- Stands on the end of a drone's tail boom and carries tailplane, rudder and rudder servo.
- Datum: y aft, z up from the ground, in mm.
- Boom: 32 tube along z 287, ending at y 1290.
- Tailplane foot: z 601, chord 118, 16 thick, two M4 screws at y 1429 and 1459.
- Rudder: hinge line from y 1419, z 324 to y 1478, z 588, on a rod 2 in diameter that runs on 3.5 below and 11 above. Nose radius 6.9 below, 5 above. Travel ±25°.
- An 8 mm carbon post is glued in from y 1250, z 307 to y 1416, z 599.
- Servo, 10 thick, under a 50 × 52 cover on the right, 26 to 78 ahead of the hinge.
- A 6 × 60 rod aerial stands at y 1392, from z 269. Two servo leads climb to the tailplane.
- Load: 45 N on the tailplane, 27 N sideways on the fin.
- Rain, 60 °C.
- 40 a year.

So much has to fit inside this fin that it is printed in one piece. Sintered PA12 makes the hollow section, the servo's seat and the boom's sleeve together.

The skin is 1.4 mm thick, with ribs at z 345, 440 and 515. Each rib is 1.6 mm thick and has openings for the leads, which also let powder out. The carbon post stiffens the fin most near its top, where the section is thinnest.

The sleeve grips the boom over 108 mm with a wall of about 2.4 mm. Behind the boom's end the bore narrows to 28 mm, so the tube meets a shoulder and the tail's length is set.

Rain gets in by the slot for the servo's arm and runs down into the sleeve behind the boom. Without a drain it would stand 3 mm deep there, and then run forward over the shoulder into the boom. A 6 mm hole through the sleeve's underside at y 1300 lets it out. Surface tension can hold still water over 4 mm deep above a 4 mm hole, but less than 2 mm above this one.

The top 13.8 mm is solid round the passage for the leads, and holds two threaded inserts for the tailplane's screws. The bay follows the rudder's nose with 0.8 mm of clearance. The chord grows from 118 mm at the top to 287 mm at the boom, where the load is highest.

The part in CadQuery (millimetres):

```python
"""Fin."""

import math
import cadquery as cq

BOND = 0.1  # glue line, of a toughened methacrylate that stays elastic
TAIL_Z, TAIL_BOOM_D, TAIL_BOOM_Y = 287, 32, (590, 1290)
FIN = [(296, 1190, 287, 30, 0), (609, 1404, 114, 16, 0)]
FIN_TOP, FIN_RIBS, FIN_POST, FIN_POST_D = 601, (345, 440, 515), ((1248, 304), (1417, 601)), 8  # ribs and post
SLEEVE = [(1182, 17.5, 269.5, 304.5, TAIL_Z, 2, 2), (1200, 18.5, 268.5, 305.5, TAIL_Z, 2, 2), (1310, 18.5, 268.5, 305.5, TAIL_Z, 2, 2), (1400, 11.5, 269, 305, TAIL_Z, 2, 2), (1479, 2.5, 270, 304, TAIL_Z, 2, 2)]
RUDDER_HINGE, RUDDER_HORN_X = ((1419, 324), (1478, 588)), 72
AERIAL = (0, 1392, 269)
AERIAL_D = 6
TAIL_SCREWS_Y = (1429, 1459)
TAIL_LEAD_Y = 1444
TAIL_ROD_D = 2
FIN_WALL = 1.4
LINK_L = 44
HORN_X = -4.5
SERVO_T, SERVO_Y, SERVO_X, SERVO_EARS_Y, SERVO_EAR_X = 10, (-67.5, -37.5), (-38.5, -9), (-70.7, -34.3), -15
LID_X = (-42, 8)
LID_Y = (-78, -26)
LID_Z = -7.5
LID_R = 3.6
LID_SCREWS = [(x, y) for x in (LID_X[0] + 4, LID_X[1] - 4) for y in (LID_Y[0] + 4, LID_Y[1] - 4)]
PILOT_SMALL = 1.8


def rod(a, b, d):
    a, b = cq.Vector(*a), cq.Vector(*b)
    return cq.Solid.makeCylinder(d / 2, (b - a).Length, a, b - a)


def block(x0, x1, y0, y1, z0, z1):
    return cq.Workplane("XY", origin=(x0, y0, z0)).box(x1 - x0, y1 - y0, z1 - z0, centered=False)


def eased(rows, s):
    """The row at s, on curves that pass through the given rows and never overshoot them."""
    k = min(max(sum(r[0] <= s for r in rows) - 1, 0), len(rows) - 2)
    step = rows[k + 1][0] - rows[k][0]
    t = (s - rows[k][0]) / step

    def slope(i, j):
        p, q = ((rows[n + 1][j] - rows[n][j]) / (rows[n + 1][0] - rows[n][0]) for n in (max(i - 1, 0), min(i, len(rows) - 2)))
        return step * 2 * p * q / (p + q) if p * q > 0 else 0

    return [(1 - t) ** 2 * ((1 + 2 * t) * rows[k][j] + t * slope(k, j)) + t * t * ((3 - 2 * t) * rows[k + 1][j] + (t - 1) * slope(k + 1, j)) for j in range(1, len(rows[0]))]


def hull_skin(rows, y, turn):
    half, low, high, mid, above, below = eased(rows, y)
    c, s = math.cos(math.radians(turn)), math.sin(math.radians(turn))
    power, depth = (above, high - mid) if s > 0 else (below, mid - low)
    r = (abs(c) ** power + abs(s) ** power) ** (-1 / power)
    return cq.Vector(half * r * c, y, mid + depth * r * s)


def hull_normal(rows, y, turn):
    return (hull_skin(rows, y + 0.5, turn) - hull_skin(rows, y - 0.5, turn)).cross(hull_skin(rows, y, turn + 0.5) - hull_skin(rows, y, turn - 0.5)).normalized()


def hull_point(rows, y, turn, inset=0):
    """The point at y that lies inset under the skin; turn is 0 at the left side and 90 on top."""
    normal = hull_normal(rows, y, turn)
    flat = cq.Vector(normal.x, 0, normal.z)
    return hull_skin(rows, y, turn) - flat * (inset / flat.Length ** 2)


TURNS = [-135 + 10 * k for k in range(36)]


def ring(points):
    return cq.Wire.assembleEdges([cq.Edge.makeSpline(points, periodic=True, parameters=list(range(len(points) + 1)))])


def hull(rows, inset=0, y0=None, y1=None, step=10):
    """A smooth body along y, lofted through sections at even steps along its side."""
    y0, y1 = rows[0][0] if y0 is None else y0, rows[-1][0] if y1 is None else y1
    fine = [y0 + (y1 - y0) * k / 300 for k in range(301)]
    run = [0]
    for a, b in zip(fine, fine[1:]):
        run.append(run[-1] + math.hypot(b - a, eased(rows, b)[0] - eased(rows, a)[0]))
    count = max(round(run[-1] / step), 4)
    stations = [fine[min(sum(r <= run[-1] * k / count - 1e-6 for r in run), 300)] for k in range(count + 1)]
    return cq.Solid.makeLoft([ring([hull_point(rows, y, turn, inset) for turn in TURNS]) for y in stations])


def seek(value, target, a, b):
    """Where a rising function reaches the target, between a and b."""
    for _ in range(24):
        a, b = ((a + b) / 2, b) if value((a + b) / 2) < target else (a, (a + b) / 2)
    return (a + b) / 2


def station(rows, x):
    """Leading edge, chord, thickness and camber of a straight-tapered panel at x."""
    a, b = rows
    return [u + (v - u) * (x - a[0]) / (b[0] - a[0]) for u, v in zip(a[1:], b[1:])]


def foil_point(row, turn, inset=0):
    """A point of a NACA four-digit section; turn runs from -1 at the lower trailing edge round the nose to 1."""
    lead, chord, thick, camber = row

    def at(t):
        u = 1 - math.cos(t * math.pi / 2)
        half = 5 * thick * (0.2969 * math.sqrt(u) - 0.126 * u - 0.3516 * u ** 2 + 0.2843 * u ** 3 - 0.1015 * u ** 4)
        return cq.Vector(0, lead + chord * u, 5.35 * camber * u * (1 - u) * (1 - 0.55 * u) + math.copysign(half, t))

    way = (at(turn + 0.001) - at(turn - 0.001)).normalized()
    return at(turn) + cq.Vector(0, way.z, -way.y) * inset


def foil_turn(row, y, side, inset=0):
    return side * seek(lambda t: foil_point(row, side * t, inset).y, y, 0, 1)


def foil_height(row, y, side, inset=0):
    return foil_point(row, foil_turn(row, y, side, inset), inset).z


def foil(row, x=0, inset=0, aft=None):
    """The section at x, inset under its skin and cut square at y = aft."""
    low, high = (side if aft is None else foil_turn(row, aft, side, inset) for side in (-1, 1))
    points = [foil_point(row, low + (high - low) * k / 32, inset) + cq.Vector(x, 0, 0) for k in range(33)]
    return cq.Wire.assembleEdges([cq.Edge.makeSpline(points, parameters=list(range(33))), cq.Edge.makeLine(points[-1], points[0])])


def panel(rows, x0, x1, inset=0, share=None):
    """A stretch of wing, fin or tailplane, or the room inside it up to that share of its chord."""
    ends = [(station(rows, x), x) for x in (x0, x1)]
    return cq.Solid.makeLoft([foil(row, x, inset, share and row[0] + share * row[1]) for row, x in ends], True)


def bay(ends, grow):
    """What a fixed surface leaves free for its control surface."""
    sections = []
    for x, r in ends:
        r, lip = r + grow, 0.75 * (r + grow)
        rise = math.sqrt(r * r - lip * lip)
        section = (
            cq.Workplane("YZ", origin=(x, 0, 0))
            .moveTo(-lip, rise)
            .threePointArc((-r, 0), (-lip, -rise))
            .lineTo(-lip, -25)
            .lineTo(90, -25)
            .lineTo(90, 25)
            .lineTo(-lip, 25)
            .close()
        )
        sections.append(section.val())
    return cq.Solid.makeLoft(sections, True)


FIN_AT = cq.Location((0, 0, 0), (0, 1, 0), -90)
RUDDER_WAY = cq.Vector(0, *RUDDER_HINGE[1]) - cq.Vector(0, *RUDDER_HINGE[0])
RUDDER_L = RUDDER_WAY.Length
RUDDER_LEFT = cq.Location(cq.Plane(cq.Vector(0, *RUDDER_HINGE[0]), RUDDER_WAY, cq.Vector(-1, 0, 0)))  # fin and rudder are drawn with the servo on the left, and mirrored
RUDDER_SERVO = cq.Location((RUDDER_HORN_X, 0, 0), (1, 0, 0), 4)


def lid_plate(grow, z0, z1):
    return block(LID_X[0] - grow, LID_X[1] + grow, LID_Y[0] - grow, LID_Y[1] + grow, z0, z1).edges("|Z").fillet(LID_R + grow)


def servo_seat(grow):
    """Plate and screw bosses behind a servo's cover."""
    bosses = cq.Workplane("XY", origin=(0, 0, -13)).pushPoints(LID_SCREWS).circle(3).extrude(13)
    return lid_plate(grow, -14, LID_Z + 3).union(bosses).val()


def servo_room():
    """The cover's recess, the servo's pocket and the screws' pilot holes."""
    pilots = cq.Workplane("XY", origin=(0, 0, -10)).pushPoints(LID_SCREWS).circle(PILOT_SMALL / 2).extrude(9)
    return (
        lid_plate(0.3, -25, LID_Z)
        .union(block(SERVO_X[0] - 0.6, 0, SERVO_Y[0] - 0.5, SERVO_Y[1] + 0.5, -10, SERVO_T / 2 + 0.3))
        .union(block(SERVO_EAR_X - 8, SERVO_EAR_X + 4, SERVO_EARS_Y[0] - 3.5, SERVO_EARS_Y[1] + 3.5, -10, SERVO_T / 2 + 0.3))
        .union(block(HORN_X - 2, 0, -LINK_L - 10, -LINK_L + 10, -10, 0))
        .union(pilots)
        .val()
    )


def servo_pad():
    return lid_plate(-0.1, LID_Z - 1, LID_Z + 2.9).val()


RUDDER_ENDS = [(x, foil_height(station(FIN, z), y, 1) - 0.1) for x, (y, z) in zip((0, RUDDER_L), RUDDER_HINGE)]
FIN_LEADS = ((1322, 400), (TAIL_LEAD_Y, 572))  # y, z of the elevators' leads inside the fin
FIN_LOW_LEADS = (1315, 1367)  # y of these and of the rudder's lead at the lowest rib
FIN_POST_AT = cq.Location(cq.Plane(cq.Vector(0, *FIN_POST[0]), cq.Vector(1, 0, 0), cq.Vector(0, *FIN_POST[1]) - cq.Vector(0, *FIN_POST[0])))
FIN_POST_L = math.dist(*FIN_POST)

servo = RUDDER_LEFT * RUDDER_SERVO
levels = [FIN[0][0] + 2, *FIN_RIBS, FIN_TOP - 13]
rooms = [panel(FIN, z0 + 0.8, z1 - 0.8, FIN_WALL, 0.86).moved(FIN_AT) for z0, z1 in zip(levels, levels[1:])]
room = (
    cq.Workplane(obj=cq.Compound.makeCompound(rooms))
    .cut(bay([(x + math.copysign(5, x - 1), r) for x, r in RUDDER_ENDS], 2).moved(RUDDER_LEFT))
    .cut(rod((0, 1170, TAIL_Z), (0, TAIL_BOOM_Y[1] + 2, TAIL_Z), TAIL_BOOM_D + 4))
    .cut(rod((0, 0, -5), (0, 0, 22), FIN_POST_D + 5).moved(FIN_POST_AT))
    .cut(servo_seat(1.5).moved(servo))
)

sleeve_room = cq.Workplane(obj=hull(SLEEVE, 1.2, TAIL_BOOM_Y[1] + 2.5, 1405, 16)).cut(
    rod((0, 0, -5), (0, 0, 12), AERIAL_D + 4).moved(cq.Location(AERIAL))
)
leads = [(0, y, FIN_RIBS[0]) for y in FIN_LOW_LEADS] + [(0, station([(z, y) for y, z in FIN_LEADS], level)[0], level) for level in FIN_RIBS[1:]]

fin = (
    cq.Workplane(obj=panel(FIN, FIN[0][0], FIN_TOP).moved(FIN_AT))
    .union(hull(SLEEVE, step=16))
    .union(servo_pad().moved(servo))
    .cut(room)
    .cut(sleeve_room)
    .cut(cq.Workplane("XY", origin=AERIAL).cylinder(30, AERIAL_D / 2 + BOND))
    .cut(rod((0, 1170, TAIL_Z), (0, TAIL_BOOM_Y[1], TAIL_Z), TAIL_BOOM_D + 2 * BOND))
    .cut(rod((0, 1170, TAIL_Z), (0, TAIL_BOOM_Y[1] + 5, TAIL_Z), TAIL_BOOM_D - 4))
    .cut(rod((0, TAIL_BOOM_Y[1] + 10, 260), (0, TAIL_BOOM_Y[1] + 10, TAIL_Z), 6))  # drain, behind the boom's shoulder
    .cut(bay(RUDDER_ENDS, 0.8).moved(RUDDER_LEFT))
    .cut(servo_room().moved(servo))
    .cut(rod((-4, 0, 0), (RUDDER_L + 20, 0, 0), TAIL_ROD_D + BOND).moved(RUDDER_LEFT))
    .cut(rod((0, 0, 4), (0, 0, FIN_POST_L + 10), FIN_POST_D + 2 * BOND).moved(FIN_POST_AT))
    .cut(cq.Workplane("XY").pushPoints(leads).box(12, 18, 4))  # the leads pass the ribs
    .cut(cq.Workplane("XY", origin=(0, TAIL_LEAD_Y, FIN_TOP)).cylinder(32, 4.5))
    .cut(cq.Workplane("XY", origin=(0, 0, FIN_TOP)).pushPoints([(0, y) for y in TAIL_SCREWS_Y]).cylinder(24, 2.5))  # inserts M4
)

result = fin.mirror("YZ")
```
